An inductive sensor must tell when a stainless drawer is fully in, and it needs a target on the drawer. The sensor stands on the deck and looks along the drawer's travel. Its 10 mm face is centred 54 mm from the drawer's middle and 8 mm below the drawer's 3 mm floor, and it sees the target up to 2 mm away. The deck lies 14 mm below the floor; the slide's track reaches 40 mm from the middle, and the drawer's edge is at 65 mm. The drawer travels 550 mm, so the target must pass over the deck freely. It gets wet. 50 a year.

The target is a small tab hanging from the drawer's floor, square to the travel. Stainless 304 welds straight to the floor and doesn't rust, and a weld can't shake loose as a screw might.

It is 3 mm sheet, laser cut to 20 x 11 mm. Centred at 54 mm, it spans 44 to 64 mm: 4 mm clear of the track and inside the drawer's edge. Across the face it overlaps by 5 mm a side, so side play in the slide doesn't matter.

Hanging 11 mm down, it covers all but the lowest 2 mm of the sensor's face and still passes 3 mm above the deck. A longer tab would cover the rest but leave only 1 mm for sag. The part has no holes or bends.

The part in build123d (millimetres):

```python
"""Floor flag, drawn lying flat.

The edge at y = 0 is welded to the underside of the drawer's floor, and y runs down from it; x = 0 lies 54 mm from the drawer's middle.
"""

from collections import defaultdict
from build123d import *

Z = Vector(0, 0, 1)
CUT = Mode.SUBTRACT
FLOOR_FLAG = (20, 11, 3)
PITCH = {2.5: 0.45, 3: 0.5, 4: 0.7, 5: 0.8, 6: 1, 8: 1.25, 10: 1.5, 12: 1.75, 16: 2, 22: 1}
TAP_DRILL = {2.5: 2.05, 3: 2.5, 4: 3.3, 5: 4.2, 6: 5, 8: 6.8, 10: 8.5, 12: 10.2, 16: 14}
HOLES = defaultdict(list)


def frame(point, way=Z, x=None):
    """A place whose z points along way."""
    return Location(Plane(origin=point, z_dir=way) if x is None else Plane(origin=point, x_dir=x, z_dir=way))


def outline(*points):
    """A face within the corners (x, y) or (x, y, radius)."""
    if sum(a[0] * b[1] - b[0] * a[1] for a, b in zip(points, points[1:] + points[:1])) < 0:
        points = points[::-1]
    with BuildSketch(mode=Mode.PRIVATE) as sketch:
        Polygon(*[p[:2] for p in points], align=None)
        for x, y, r in (p for p in points if len(p) > 2 and p[2]):
            fillet(sketch.vertices().sort_by_distance((x, y, 0))[0], r)
    return sketch.sketch


def rectangle(x0, x1, y0, y1, r=0):
    return outline((x0, y0, r), (x1, y0, r), (x1, y1, r), (x0, y1, r))


def slab(sketch, z0, z1, mode=Mode.ADD):
    extrude(Plane.XY.offset(z0) * sketch, z1 - z0, dir=Z, mode=mode)


def drilled_depth(hole):
    """How deep a blind tapped hole is drilled at full size."""
    return hole.depth + 2 * PITCH[hole.d]


def drill(piece):
    """Cuts the holes that HOLES lists for this piece; the floor flag has none."""
    cutters = []
    for hole in HOLES[piece]:
        r, deep = hole.d / 2, -hole.depth
        if hole.kind == "tap":
            core, end = TAP_DRILL[hole.d] / 2, -drilled_depth(hole)
            contour = [(0, 0.5), (r, 0.5), (r, deep), (core, deep), (core, end), (0, end - 0.6 * core)]
        elif hole.kind in ("pin", "ream blind"):
            contour = [(0, 0.5), (r, 0.5), (r, deep), (0, deep - 0.6 * r)]
        elif hole.kind == "cone":
            contour = [(0, 0), (r, 0), (0, -r)]
        else:
            past = 0 if hole.kind == "sink" else 0.5
            contour = [(0, 0.5), (r, 0.5), (r, deep - past), (0, deep - past)]
        cutters.append(frame(hole.at, Vector(hole.way)) * Solid.revolve(Face(Wire.make_polygon([(x, 0, z) for x, z in contour])), 360, Axis.Z))
    if cutters:
        add(cutters, mode=CUT)


def plate(piece, sketch, t):
    with BuildPart() as part:
        slab(sketch, 0, t)
        drill(piece)
    return part.part


def flag(piece, length, width, t):
    return plate(piece, rectangle(-length / 2, length / 2, 0, width), t)


result = flag('Floor flag', *FLOOR_FLAG)
```
